- Two equal pulleys carry drive from a toy car's rear axle to its front axle by a rubber band; 60,000 a year.
- Axles: plain 2 mm steel, 63 mm apart, 16 above the floor. Pieces are pushed on by hand.
- Band: a loop 43 mm across, 1.4 wide and 1 thick when slack. It should run stretched by about 1.3.
- The deck's top lies 7 mm above the axles. The upper run must pass over it, the lower run under it.
- Datum: the end of a sleeve, 4.6 across, on the inner side. A wheel hub, 4.3 across, follows outside, at most 6 mm away; the tyre's edge is 2.5 beyond the hub's end.
- Torque: up to 5 mN m through the band.

The deck decides the diameter. A groove 15.4 mm across lifts the band 7.7 mm above the axle, so its upper run clears the deck by 0.7 mm. The path is then 2 x 63 + 15.4π = 174 mm, 1.3 times the slack loop of 135 mm.

The groove is 1.6 mm wide at the bottom and 2.4 mm at the mouth, and 1.3 mm deep, so the band drops in and stays between the 18 mm flanges.

Acetal gives a stiff grip on the plain axle through a 1.2 mm land of 1.9 mm. In the mould two slides form the groove. Recesses on both faces leave a 1.4 mm web and a rim of about the same thickness, which avoids sink marks.

The hub is 5 mm long, 1 mm beyond the rim on the wheel side. With the wheel's own hub this leaves 3.5 mm to the tyre for fitting the band.

The part in CadQuery (millimetres):

```python
"""Pulley."""

import math
import cadquery as cq

BORE_D, GUIDE_D, LEAD_IN = 1.9, 2.02, 0.3
ACETAL_GRIP = 1.2
DRAFT = 1
ROOT_FILLET = 0.4           # inside corners of the mouldings
PULLEY_D, PULLEY_W, PULLEY_LIP = 18, 4, 0.8
GROOVE_D, GROOVE_W = 15.4, 1.6
PULLEY_WEB, PULLEY_RIM_D = 1.4, 12.8
PULLEY_HUB_D, PULLEY_L = 5.5, 5


def lean(height):
    """What a drafted face of this height gives up."""
    return height * math.tan(math.radians(DRAFT))


def guide_length(length, grip, through=True):
    """From a bore's mouth to the land that grips."""
    return length - grip - LEAD_IN * through


def press_bore(length, grip, through=True):
    """The room of a bore for a 2 mm shaft that enters at z = 0: lead-in, drafted guide, and the land that grips."""
    r, guide, land = BORE_D / 2, GUIDE_D / 2, guide_length(length, grip, through)
    mouth = guide + lean(land) / 2
    return (
        cq.Workplane("XZ")
        .polyline([(0, 0), (mouth + LEAD_IN, 0), (mouth, LEAD_IN), (guide, land - LEAD_IN), (r, land), (r, land + grip),
                   *[(r + LEAD_IN, length)] * through, (0, length)])
        .close()
        .revolve(360, (0, 0), (0, 1))
    )


r, root, rim, hub = PULLEY_D / 2, GROOVE_D / 2, PULLEY_RIM_D / 2, PULLEY_HUB_D / 2
recess, flank = (PULLEY_W - PULLEY_WEB) / 2, (PULLEY_W - GROOVE_W) / 2
pulley = (
    cq.Workplane("XZ")
    .polyline([(0, 0), (hub - lean(recess), 0), (hub, recess), (rim - lean(recess), recess), (rim, 0),
               (r, 0), (r, PULLEY_LIP), (root, flank), (root, PULLEY_W - flank), (r, PULLEY_W - PULLEY_LIP), (r, PULLEY_W),
               (rim, PULLEY_W), (rim - lean(recess), PULLEY_W - recess), (hub, PULLEY_W - recess),
               (hub - lean(PULLEY_L - PULLEY_W + recess), PULLEY_L), (0, PULLEY_L)])
    .close()
    .revolve(360, (0, 0), (0, 1))
    .edges("%CIRCLE")
    .filter(lambda e: e.radius() < rim and recess / 2 < e.Center().z < PULLEY_W - recess / 2)
    .fillet(ROOT_FILLET)
    .cut(press_bore(PULLEY_L, ACETAL_GRIP))
)

result = pulley
```
